- Closes the service opening in the tail of an outdoor robot and lets its cooling air in. IP55.
- Datum: centre of the opening, on the outer skin. The skin is curved and leans about 30° from upright.
- Opening in the skin: 284 × 178 mm, corners 30 mm. The lid must lie flush.
- Frame behind it: seat 3.1 mm below the skin, clear opening 248 × 142 mm, with a soft 3 mm sponge cord round it.
- Eight M4 threads in the frame, at (±135, ±42) and (±55, ±82).
- Two louvred air filters, 64 mm square and 6 mm thick, each with four M4 holes on a 50 mm square. They keep rain out only when upright.
- Free depth behind the skin: 80 mm.
- Opened by hand tools at service; 100 a year.

The filters must stand upright in a skin that leans 30°, so the lid needs a niche. A tool pulled square to the skin would catch under the niche's ceiling. Sintering in PA12 makes lid and niche in one piece, with no tool for 100 a year.

The plate is about 3 mm thick and follows the skin's curve. It has 0.6 mm of room all round in its opening. Eight 4.5 mm holes spread the pressure on the cord; the soft sponge keeps a thin plastic plate from bowing between them.

The niche is 140 × 70 mm with 3 mm walls. Side by side, 68 mm apart, the two filters take 132 × 64 mm of its upright back. Behind each is a 56 mm air hole with four 4.5 mm screw holes. The niche's floor falls 5° outward, so rain drains off and doesn't stand against the filters.

The model, in build123d:

```python
"""Service lid. Lies flush in the skirt, opens the way to the units on the deck, and lets the cooling air in above them."""

import math
from functools import cache
from build123d import *

WALL = 3
BOND = 0.1  # adhesive line
SKIRT = ((400, -3, 286, 366, 467, 2.6), (687, 8.5, 209, 287, 263, 2.5))
TORSO = ((723, 8.5, 208, 281, 263, 2.5), (1167, 14.5, 152, 225, 231, 2.6))
LID_Z = 520
LID = (284, 178)
LID_R = 30
LID_SCREWS = [(a * x, b * y) for x, y in ((135, 42), (55, 82)) for a in (-1, 1) for b in (-1, 1)]
FAN = 60
FAN_HOLES = 50
INLET_AT, INLET, INLET_FALL, INLETS_AT = (0, 350, 530), (140, 70, 6), 5, ((-34, 0), (34, 0))  # upright air inlets in a niche of the service lid, whose floor falls outward


def tan(degrees):
    return math.tan(math.radians(degrees))


def polar(radius, degrees):
    return radius * math.cos(math.radians(degrees)), radius * math.sin(math.radians(degrees))


def corners(x, y):
    return [(a, b) for a in (-x, x) for b in (-y, y)]


def seam(row, lift=0):
    """The plane of an oval seam."""
    return Plane((0, 0, row[0]), x_dir=(1, 0, 0), z_dir=(0, -tan(row[1]), 1)).offset(lift)


def facing(bearing, origin=(0, 0, 0), lean=0):
    """An upright plane that looks outward, so many degrees from the front toward the robot's left."""
    c, s = polar(1, bearing)
    return Plane(origin, x_dir=(c, s, 0), z_dir=(s, -c, tan(lean)))


def oval(z, slope, half, front, rear, fullness):
    points = []
    for k in range(48):
        c, s = polar(1, 90 + 7.5 * k)
        r = (abs(c) ** fullness + abs(s) ** fullness) ** (-1 / fullness)
        y = (rear - front) / 2 + (rear + front) / 2 * r * s
        points.append(Vector(half * r * c, y, z + y * tan(slope)))
    return points


@cache
def skin(rows, inset=0, edge=0):
    """The solid body within a shell's outer face, or inset from it; it runs on below the lowest seam."""
    rings = [oval(*row) for row in rows]

    def place(i, v):
        p = [ring[i % 48] for ring in rings]
        return p[0] + (p[1] - p[0]) * v if len(p) == 2 else p[0] * ((1 - v) * (1 - 2 * v)) + p[1] * (4 * v * (1 - v)) + p[2] * (v * (2 * v - 1))

    levels = [(0, seam(rows[0], -110 if rows is TORSO else -20)), (1, seam(rows[-1], -inset))]
    if len(rows) == 3:
        levels[1:1] = [(v, seam(rows[0], v * (rows[2][0] - rows[0][0]))) for v in (0.2, 0.47, 0.74)]
    sections = []
    for v, plane in levels:
        points = []
        for i in range(48):
            rise = place(i, v + 0.01) - place(i, v - 0.01)
            p = place(i, v) - (place(i + 1, v) - place(i - 1, v)).cross(rise).normalized() * inset
            points.append(p + rise * ((plane.origin - p).dot(plane.z_dir) / rise.dot(plane.z_dir)))
        ways = [(points[(i + 1) % 48] - points[i - 1]) * (2 / 3) - (points[(i + 2) % 48] - points[i - 2]) / 12 for i in range(48)]
        sections.append([Edge.make_spline([points[(i + k) % 48] for k in range(5)], [ways[i], ways[(i + 4) % 48]], parameters=[0, 1, 2, 3, 4], scale=False) for i in range(2, 48, 4)])
    wires = [Wire(edges) for edges in sections]
    body = Solid.make_loft(wires) if len(rows) == 3 else Solid(Shell([*map(Face.make_surface_from_curves, *sections), *map(Face, wires)]))
    return body.fillet(edge, body.faces().filter_by(GeomType.PLANE).sort_by(Axis.Z)[-1].edges()) if edge else body


@cache
def spot(rows, bearing, along, z):
    """The plane that touches a shell's outside at that place."""
    view = facing(bearing)
    start = view.from_local_coords((along, z, 800))
    point, normal = min(skin(rows).find_intersection_points(Axis(start, -view.z_dir)), key=lambda hit: (hit[0] - start).length)
    return Plane(point, x_dir=Vector(0, 0, 1).cross(normal), z_dir=normal)


def prism(plane, outline, start, end):
    return Solid.extrude(plane.offset(start) * outline.face(), plane.z_dir * (end - start))


def peg(plane, d, start, end, at=(0, 0)):
    return Solid.make_cylinder(d / 2, end - start, Plane(plane.from_local_coords((*at, start)), x_dir=plane.x_dir, z_dir=plane.z_dir))


def rounded(width, height, radius, at=(0, 0)):
    with BuildSketch(mode=Mode.PRIVATE) as sketch:
        with Locations(at):
            RectangleRounded(width, height, radius)
    return sketch.sketch


def bores(plane, d, start, end, places=((0, 0),)):
    """Round holes in the open part."""
    add([peg(plane, d, start, end, at) for at in places], mode=Mode.SUBTRACT)


LID_PLANE = spot(SKIRT, 180, 0, LID_Z)


def lid_outline(grow=0):
    return rounded(LID[0] + 2 * grow, LID[1] + 2 * grow, LID_R + grow)


@cache
def lid_spots():
    """The planes that touch the skirt at the lid's screws."""
    starts = [LID_PLANE.from_local_coords((*at, 10)) for at in LID_SCREWS]
    hits = [min(skin(SKIRT).find_intersection_points(Axis(p, -LID_PLANE.z_dir)), key=lambda hit: (hit[0] - p).length) for p in starts]
    return [Plane(point, z_dir=normal) for point, normal in hits]


def drawn_on(plane, piece):
    """A piece of a shell, with that plane as its own xy."""
    with BuildPart() as part:
        add(piece.transform_shape(plane.forward_transform))
    return part.part


LID_SEAT = WALL + BOND


def lid_patch(outline, outer, inner):
    """The part of an outline that lies between two depths under the skirt's outer face."""
    with BuildPart() as part:
        add(prism(LID_PLANE, outline, -70, 10) & skin(SKIRT, outer))
        add(skin(SKIRT, inner), mode=Mode.SUBTRACT)
    return part.part


INLET_PLANE = facing(180, INLET_AT)
INLET_SCREWS = [(x + a, y + b) for x, y in INLETS_AT for a, b in corners(FAN_HOLES / 2, FAN_HOLES / 2)]


def niche(grow):
    """The room in front of the air inlets, or that room with its walls."""
    face = INLET_PLANE.offset(-grow) * rounded(INLET[0] + 2 * grow, INLET[1] + 2 * grow, INLET[2] + grow).face()
    return Solid.extrude(face, Vector(0, 1, -tan(INLET_FALL)) * 70) + Solid.extrude(face, Vector(0, 70, 0))


def place(origin, x, z):
    return Plane(origin, x_dir=x, z_dir=z).location


with BuildPart() as part:
    add(lid_patch(lid_outline(-0.6), 0, LID_SEAT - 0.05))
    add(niche(WALL) & skin(SKIRT, 1))
    add(niche(0), mode=Mode.SUBTRACT)
    bores(INLET_PLANE, FAN - 4, -WALL, 0, INLETS_AT)
    bores(INLET_PLANE, 4.5, -WALL, 0, INLET_SCREWS)
    add([peg(plane, 4.5, -6, 3) for plane in lid_spots()], mode=Mode.SUBTRACT)

result = drawn_on(LID_PLANE, part.part)
```
